A three-armed side brush has a soft hub of thermoplastic elastomer, which can't hold a drive or a screw by itself. Design the hard middle that the hub is moulded round.
- Datum: the brush's axis and the floor, z up.
- The drive shaft comes from above: a hexagon of 6 mm across flats at z 12.6, which tapers to 5.87 mm at its end at z 7.2.
- A 2.9 mm tapping screw with a 5.5 mm head enters the shaft from below; the head must stay above z 2.5.
- The gearbox's boss ends at z 13. The core must stay inside the soft hub. Round the core the hub ends at z 5.4, where its radius is 10.8 mm; it widens to 14.5 mm at z 9.8.
- Torque 0.06 N m, and 0.2 N m when the brush jams, both ways.
- Wet grit and hair; the owner takes the brush off now and then.
- Yearly need: 50,000.

The elastomer must not be what carries 0.2 N m into the shaft. I mould a rigid ABS core and let the hub grip it by shape, so that the torque doesn't depend on adhesion alone.

The socket is a 6 mm hexagon, 5.4 mm deep, opening slightly upward. Round it stands a sleeve of about 11.3 mm, which leaves some 2 mm of wall at the hexagon's corners. The floor under the shaft is 1.8 mm thick with a 3.2 mm hole, and the screw's head pulls on it from z 5.4.

At the foot a flange of 20 mm, 1.3 mm thick, has six 2 mm holes. The soft material flows through them and forms plugs. In a jam each plug takes 200 / 7.8 / 6 = 4.3 N, or 1.4 MPa in shear. The core has no undercuts.

Straight plugs would hold the hub against torque but not against lifting off: when the floor pushes the arms up, only adhesion would hold them. So each hole has a counterbore from below, 3 mm wide and 0.6 mm deep, in which the plug forms a head. The head ends flush with the flange's underside and bears on a ledge 0.5 mm wide, with 0.7 mm of flange above it. The mould draws the counterbore downward, so it adds no undercut.

CAD program (CadQuery, mm):

```python
"""Brush core. The hard socket that takes the drive's hexagon and the screw."""

import math
import cadquery as cq

DRAFT = 0.7


def cos(angle):
    return math.cos(math.radians(angle))


def lean(height, angle=DRAFT):
    return height * math.tan(math.radians(angle))


SIDE_ANGLE = 110
BRUSH_TOP = 12.6
BRUSH_SEAT = 7.2
BRUSH_FLOOR = BRUSH_SEAT - 1.8

CORE_FLANGE = [(10, BRUSH_FLOOR), (10, BRUSH_FLOOR + 1.3), (5.7, BRUSH_FLOOR + 1.3)]


def brush_keys(depth, width):
    """Holes in the core's flange, which the soft hub fills; a counterbore from below gives each plug a head."""
    return (
        cq.Workplane("XY", origin=(0, 0, BRUSH_FLOOR))
        .polarArray(7.8, 0, 360, 6)
        .circle(width / 2)
        .extrude(depth)
    )


# The socket is 6 across flats at its seat and widens towards the top
socket_depth = BRUSH_TOP - BRUSH_SEAT
socket = (
    cq.Workplane("XY", origin=(0, 0, BRUSH_TOP))
    .polygon(6, (6 + 2 * lean(socket_depth)) / cos(30))
    .extrude(-socket_depth, taper=DRAFT)
    .rotate((0, 0, 0), (0, 0, 1), SIDE_ANGLE)
)

core = (
    cq.Workplane("XZ")
    .polyline([(1.6, BRUSH_FLOOR), *CORE_FLANGE, (5.6, BRUSH_TOP), (1.6, BRUSH_TOP)])
    .close()
    .revolve(360, (0, 0, 0), (0, 1, 0))
    .cut(socket)
    .cut(brush_keys(1.3, 2))
    .cut(brush_keys(0.6, 3))
)

result = core
```
